You're doing the body-side half of a toy robot's short right upper arm. It joins the shoulder link above to a hand-posed elbow below, which bends from 0 to 90°.

Take the elbow axis at the seam as datum. The outer half's edge runs from 7.9 to 19.5 mm above it, 11 mm ahead and 11.3 behind at the widest. That half has a 4.2 mm boss at 1 mm back, 11.9 up, which crosses the seam by 1.2 mm and takes a 2 mm screw from your side. The shoulder link enters the top with an 8 mm square neck; its 12 mm square flange starts 1.75 mm below the top. The forearm's pivot boss, about 4.3 mm, runs through the elbow. A rubber ring 7.5 mm across is squeezed to 1.15 mm between your face and a seat 6.65 mm from the seam. At both ends of travel the forearm's rim meets your underside about 10 mm from the axis; a child's 0.45 N·m makes that 45 N, shared with the outer half. 100,000 a year.

The seat at 6.65 mm less the squeezed ring puts my elbow face 5.5 mm from the seam. So the half is a hollow body with a round tongue below it, moulded in ABS and pulled across the seam.

The tongue has a radius of 7.6 mm. Solid, it would sink, so I core it from the seam side and leave a hub, a 1.6 mm rim and six spokes of about 1 mm. The hub is 7.2 mm wide and carries the ring's push straight through. Its bore is 4.55 mm at the seam and opens toward the face. The neck that joins tongue and body would sink too if it were solid: it would be up to 5 mm thick, three times the wall. So the tongue's pockets run on through rim and neck to the body's lower end, 3.9 mm deep from the seam, with 1.6 mm left at the neck's front and back edges. One spoke points straight up the arm and ties the hub to that end.

The body's wall is 1.6 mm. Its closed lower end takes the forearm's rim at both stops. The top has half of an 8.14 mm square notch, which keys the shoulder link, and the link's flange hangs under the wall. A tube of 6.6 mm receives the outer half's boss with 0.1 mm of play, so it also sets the halves to each other, and the screw head sinks into it.

The model, in build123d:

```python
"""Right upper arm inner. The origin is the shoulder's centre, at the seam and 35.5 mm above the elbow axis; X runs to the back, Y up the arm, Z from the seam toward the body."""

import math
from functools import cache
from build123d import *

WALL = 1.6
DRAFT = 1.0  # degrees, ribs and pockets
FINE_DRAFT = 0.6  # bosses and bores
OUTER, INNER = 1, -1  # the halves of a limb; screws go in from the inner one
PILOT_D, CLEAR_D, BOSS_D, WELL_D, TUBE_D = 1.6, 2.3, 4.2, 4.2, 6.6
SPIGOT, SEAT = 1.2, 2.6  # a boss enters its tube by SPIGOT; the head bears SEAT behind the tube's mouth
SPIGOT_PLAY = 0.1
RING_SEAT = 7.6
KNEE = (-4, 91)
ELBOW_Y = -35.5
ELBOW_R = 7.6
ELBOW_HALF = 5.5
ARM_SQUARE = 8
UPPER_ARM = [(-27.6, -7.6, 10.6, 10.8, 10.8, 2, 2, 0, 0.02), (-24, -11, 11.3, 11.5, 11.5, 2.5, 2.5, 0, 0), (-19.6, -11, 11.3, 11.3, 11.3, 2.5, 2.5, 0, 0),
             (-16, -8, 8.4, 8.6, 7.5, 2, 2, 0, -0.02)]
UPPER_ARM_SCREW = (1, -23.6)


def slope(degrees):
    return math.tan(math.radians(degrees))


def oblong(x0, x1, y0, y1):
    return [(x0, y0), (x1, y0), (x1, y1), (x0, y1)]


def grown(points, by):
    """A polygon with every side moved outward."""
    p = [complex(*q) for q in points]
    turn = math.copysign(1, sum((a.conjugate() * b).imag for a, b in zip(p, p[1:] + p[:1])))
    out = [-1j * turn * (b - a) / abs(b - a) for a, b in zip(p, p[1:] + p[:1])]
    moved = [q + by * (m + n) / (1 + (m.conjugate() * n).real) for q, m, n in zip(p, out[-1:] + out, out)]
    return [(q.real, q.imag) for q in moved]


def stack(*levels):
    """A faceted solid through (polygon, height) levels."""
    return Solid.make_loft([Wire.make_polygon([(x, y, z) for x, y in points]) for points, z in levels], ruled=True)


def prism(points, z0, z1, draft=DRAFT):
    """A polygon, true at z0, that narrows toward z1; a negative draft widens it."""
    return stack((points, z0), (grown(points, -abs(z1 - z0) * slope(draft)), z1))


def post(at, d, z0, z1, draft=FINE_DRAFT):
    """A round post or hole, of diameter d at z0, that narrows toward z1."""
    base, high = Plane((*at, z0), x_dir=(1, 0, 0), z_dir=(0, 0, z1 - z0)), abs(z1 - z0)
    return Solid.make_cone(d / 2, d / 2 - high * slope(draft), high, base) if draft else Solid.make_cylinder(d / 2, high, base)


def turned(at, profile):
    """A solid of revolution about Z through (diameter, height) steps."""
    points = [(0, 0, profile[0][1]), *((d / 2, 0, z) for d, z in profile if d), (0, 0, profile[-1][1])]
    return Pos(*at) * Solid.revolve(Face(Wire.make_polygon(points)), 360, Axis.Z)


def eased(points, soft):
    """A curve along a run of facets, each corner eased over about twice soft."""
    poles = [points[0]]
    for a, b, c in zip(points, points[1:], points[2:]):
        poles += [b + (a - b) * min(soft / (a - b).length, 1 / 3), b, b + (c - b) * min(soft / (c - b).length, 1 / 3)]
    poles.append(points[-1])
    return Edge.make_bspline(poles, [0] * 3 + list(range(len(poles) - 2)) + [len(poles) - 3] * 3, 3)


def hull(rows, creases=None, inset=0.0, soft=1.5, lean=0.0):
    """A half body through rows of points, each from seam to seam, smooth between its creases. It reaches a little past the seam, which
    rises by lean toward the floor. With inset: the body that lies so far inside."""
    net = [[Vector(p) for p in row] for row in rows]
    last, wide = len(net) - 1, len(net[0]) - 1
    ends = {i: Plane(net[i][0], z_dir=(net[i][wide] - net[i][0]).cross(net[i][wide // 2] - net[i][0])) for i in (0, last)}
    outward = {i: p.z_dir * math.copysign(1, p.z_dir.dot(net[i][0] - net[last - i][0])) for i, p in ends.items()}
    facets = {(i, j): (net[i + 1][j + 1] - net[i][j]).cross(net[i][j + 1] - net[i + 1][j]).normalized() for i in range(last) for j in range(wide)}
    up = math.copysign(1, sum(n.Z for n in facets.values()))

    def moved(i, j):
        normals = [facets[k] * up for k in ((i - 1, j - 1), (i - 1, j), (i, j - 1), (i, j)) if k in facets]
        normals, shift = [tuple(n) for n in normals + ([outward[i]] * 2 if i in ends else [])], (0, 0, 0)
        for _ in range(8 * bool(inset)):
            short = [-inset - sum(a * b for a, b in zip(n, shift)) for n in normals]
            shift = [v + sum(s * n[k] for s, n in zip(short, normals)) / len(normals) for k, v in enumerate(shift)]
        p = net[i][j] + Vector(shift)
        return p - outward[i] * (outward[i].dot(p - ends[i].origin) + inset) if i in ends else p

    net, below = [[moved(i, j) for j in range(wide + 1)] for i in range(last + 1)], -0.6 - 0.2 * abs(inset)
    for row in net:
        for j, k in ((0, 1), (wide, wide - 1)):
            row[j] += (row[k] - row[j]) * ((below - row[j].Z) / (row[k].Z - row[j].Z))
    curves = [eased([p + Vector(0, 0, lean * (KNEE[1] - p.Y)) for p in row], soft) for row in net]
    stops = [0, *(range(1, last) if creases is None else creases), last]
    skin = [f for a, b in zip(stops, stops[1:]) for f in Shell.make_loft([Wire([c]) for c in curves[a:b + 1]], ruled=b - a == 1).faces()]
    shut = [Edge.make_line(c @ 0, c @ 1) for c in (curves[0], curves[-1])]
    rim = [e for f in skin for e in f.edges() if abs((e @ 0.5).Z - lean * (KNEE[1] - (e @ 0.5).Y) - below) < 0.01]
    return Solid(Shell([*skin, Face(Wire([curves[0], shut[0]])), Face(Wire([curves[-1], shut[1]])), Face(Wire.combine(rim + shut, 1e-3)[0])]))


def limb(rows, side):
    """The points of a limb's half: front, bevel, flank, bevel, back."""
    net = []
    for y, front, back, outer, inner, fore, aft, rake, fall in rows:
        h = outer if side == OUTER else inner
        a, b = min(fore, h / 2), min(aft, h / 2)
        points = [(front, 0), (front + 0.06 * (h - a), h - a), (front + 0.06 * (h - a) + fore, h), (back - 0.05 * (h - b) - aft, h), (back - 0.05 * (h - b), h - b), (back, 0)]
        net.append([(x, y + rake * x + fall * z, z) for x, z in points])
    return net


def bosses(spots, side, top=40, tube=TUBE_D):
    """What stands in a half shell at each screw (x, y, joint): a boss in the plain half, a tube in the one that the screw enters."""
    return [post((x, y), BOSS_D, z - SPIGOT, top, -FINE_DRAFT) if side > 0 else post((x, y), tube, -z, top, -FINE_DRAFT) for x, y, z in spots]


def spigots(spots, side, up_to=lambda y: 0):
    """The ends of those that reach across the seam."""
    ends = [(x, y, z) for x, y, z in spots if (z - SPIGOT if side > 0 else -z) < up_to(y) - 0.3]
    return [bosses([spot], side, up_to(spot[1]) + 1)[0] for spot in ends]


def bores(spots, side, deep=9, play=SPIGOT_PLAY):
    """Pilot holes with a lead-in, or socket, clearance hole and well for the head."""
    if side > 0:
        return [pilot((x, y), z - SPIGOT, deep) for x, y, z in spots]
    return [turned((x, y), [(BOSS_D + play + 0.4, -z - 0.1), (BOSS_D + play + 0.05, 0.3 - z), (BOSS_D + play, SPIGOT - z), (CLEAR_D, SPIGOT - z), (CLEAR_D - 0.05, SEAT - z),
                            (WELL_D, SEAT - z), (WELL_D + 80 * slope(FINE_DRAFT), SEAT - z + 40)]) for x, y, z in spots]


def pilot(at, z, deep):
    """A pilot hole from the face at z; deep is negative if it runs down."""
    way = math.copysign(1, deep)
    return turned(at, [(PILOT_D + 0.7, z - 0.1 * way), (PILOT_D + 0.06, z + 0.3 * way), (PILOT_D + 0.06 - 2 * abs(deep) * slope(FINE_DRAFT), z + deep)])


def socket(at, d, z, deep, draft=FINE_DRAFT):
    """A seat for a pin, with its lead-in; it is true at its bottom, and one that grips has no draft."""
    way = math.copysign(1, deep)
    return turned(at, [(d + 0.8, z - 0.1 * way), (d + 2 * (abs(deep) - 0.3) * slope(draft), z + 0.3 * way), (d, z + deep)])


def fins(at, z, x=3.4, y=0.5):
    """A rib across a hub: two opposite spokes of the tongue."""
    return prism(oblong(at[0] - x, at[0] + x, at[1] - y, at[1] + y), z, 30, -FINE_DRAFT)


UPPER_ARM_SPOTS = [(*UPPER_ARM_SCREW, 0)]
ARM_TOP = UPPER_ARM[-1][0]


@cache
def upper_arm(side):
    rows, elbow = limb(UPPER_ARM, side), (0, ELBOW_Y)
    with BuildPart() as room:
        add(hull(rows, None, WALL))
        add(bosses(UPPER_ARM_SPOTS, side) + [prism(oblong(UPPER_ARM_SCREW[0] - 1.7, UPPER_ARM_SCREW[0] + 1.7, -28, UPPER_ARM_SCREW[1]), 0.2, 12, -FINE_DRAFT)] * (side == OUTER), mode=Mode.SUBTRACT)
    with BuildPart() as pockets:  # the elbow's tongue is a hub and a rim with six spokes; its neck is cored up to the body's lower end
        low = UPPER_ARM[0][0]
        neck = [(WALL - 3.6, ELBOW_Y + 3), (7 - WALL, ELBOW_Y + 3), (7.4 - WALL, low), (WALL - 3.6, low)]
        add([post(elbow, 2 * (ELBOW_R - WALL), -2, ELBOW_HALF - WALL, DRAFT), prism(neck, -2, ELBOW_HALF - WALL)])
        add(post(elbow, RING_SEAT - 0.4, -3, ELBOW_HALF, -FINE_DRAFT), mode=Mode.SUBTRACT)
        add([Pos(*elbow) * Rot(0, 0, a) * fins((0, 0), -3, ELBOW_R + 1) for a in (30, 90, 150)], mode=Mode.SUBTRACT)  # the upper one reaches through the neck
    with BuildPart() as half:
        add([hull(rows), post(elbow, 2 * ELBOW_R, -1, ELBOW_HALF, DRAFT), prism([(-3.6, ELBOW_Y + 3), (7, ELBOW_Y + 1), (7.4, -27), (-3.6, -27)], -1, ELBOW_HALF)])
        add([room.part, pockets.part], mode=Mode.SUBTRACT)
        split(bisect_by=Plane.XY)
        if side == OUTER:
            add(spigots(UPPER_ARM_SPOTS, side))
        key = prism(oblong(-ARM_SQUARE / 2 - 0.07, ARM_SQUARE / 2 + 0.07, ARM_TOP - 2.5, ARM_TOP + 1), -1, ARM_SQUARE / 2 + 0.05, FINE_DRAFT)
        add(bores(UPPER_ARM_SPOTS, side, 10) + [key, socket(elbow, BOSS_D + 0.35, ELBOW_HALF, -ELBOW_HALF - 1)], mode=Mode.SUBTRACT)
    return half.part


result = upper_arm(INNER)
```
